A tracked robot hangs each of its eight shock absorbers from a 40 x 40 mm steel box tube that stands out from the hull. This part sits on the tube's open outer end and holds one end of the 10 mm pin through the damper's eye, 41 mm sideways from the tube's axis; a second plate, 18 mm further in, holds the other end. Together they take up to 5,000 N, roughly upright, in wet coal dust. Yearly need: 320.

Half the damper's force, 2,500 N, comes to this plate, across its reach. One flat piece of 6 mm S355 both closes the tube and forms the lug, so no separate end cap is needed.

- A 40 x 40 mm square with rounded corners matches the tube and is welded to it all round.
- The lug is 32 mm deep where it leaves the tube. Bending there is 2,500 x 21 / 1,024 = 51 MPa.
- It narrows to a 24 mm round end about the 10 mm hole; the pin bears on it with 2,500 / (10 x 6) = 42 MPa.
- With a second 6 mm plate, the 18 mm gap makes 30 mm, a standard shoulder-screw length.

The outline is laser-cut. The hole is reamed through both plates after welding, so the pin runs true, and then the bracket is nickel plated with the hole plugged: 0.02 mm of nickel would take 0.04 mm off its diameter, and the pin has only about 0.03 mm of play. The bare bore is greased when the pin goes in.

The part in build123d (millimetres):

```python
"""Outer ear."""

from functools import cache
from build123d import *

LUG_R = 12
EYE_HOLE = 10
TUBE = 40
TUBE_WALL = 3
EAR_T = 6
EAR_REACH = 41
CENTRE = ((0, 0),)


def bevelled(corners):
    """A corner (u, v, c) becomes a chamfer of c."""
    out = []
    for before, corner, after in zip(corners[-1:] + corners[:-1], corners, corners[1:] + corners[:1]):
        here = Vector(*corner[:2])
        ends = [here + (Vector(*other[:2]) - here).normalized() * corner[2] for other in (before, after)] if len(corner) > 2 else [here]
        out += [(p.X, p.Y) for p in ends]
    return out


def rod(d, z0, z1, spots=CENTRE, on=Plane.XY, mode=Mode.ADD):
    with BuildSketch(on.offset(z0)) as plan:
        with Locations(*spots):
            Circle(d / 2)
    extrude(plan.sketch, z1 - z0, dir=on.z_dir, mode=mode)


def bore(d, z0, z1, spots=CENTRE, on=Plane.XY):
    rod(d, z0, z1, spots, on, Mode.SUBTRACT)


def block(length, width, z0, z1, spots=CENTRE, r=0.0, on=Plane.XY, mode=Mode.ADD):
    with BuildSketch(on.offset(z0)) as plan:
        with Locations(*spots):
            RectangleRounded(length, width, r) if r else Rectangle(length, width)
    extrude(plan.sketch, z1 - z0, dir=on.z_dir, mode=mode)


def prism(corners, z0, z1, on=Plane.XY, mode=Mode.ADD, r=0.0):
    with BuildSketch(on.offset(z0)) as plan:
        Polygon(*bevelled(list(corners)), align=None)
        if r:
            fillet(plan.vertices(), r)
    extrude(plan.sketch, z1 - z0, dir=on.z_dir, mode=mode)


def ear(root):
    with BuildPart() as part:
        prism([(root, -TUBE / 2 + 4), (TUBE / 2 + 3, -TUBE / 2 + 4), (EAR_REACH, -LUG_R), (EAR_REACH, LUG_R), (TUBE / 2 + 3, TUBE / 2 - 4), (root, TUBE / 2 - 4)], 0, EAR_T)
        if root < TUBE / 2:
            block(TUBE, TUBE, 0, EAR_T, r=TUBE_WALL + 1)
        rod(2 * LUG_R, 0, EAR_T, [(EAR_REACH, 0)])
        bore(EYE_HOLE, 0, EAR_T, [(EAR_REACH, 0)])
    return part.part


@cache
def make_outer_ear():
    return ear(0)


result = make_outer_ear()
```
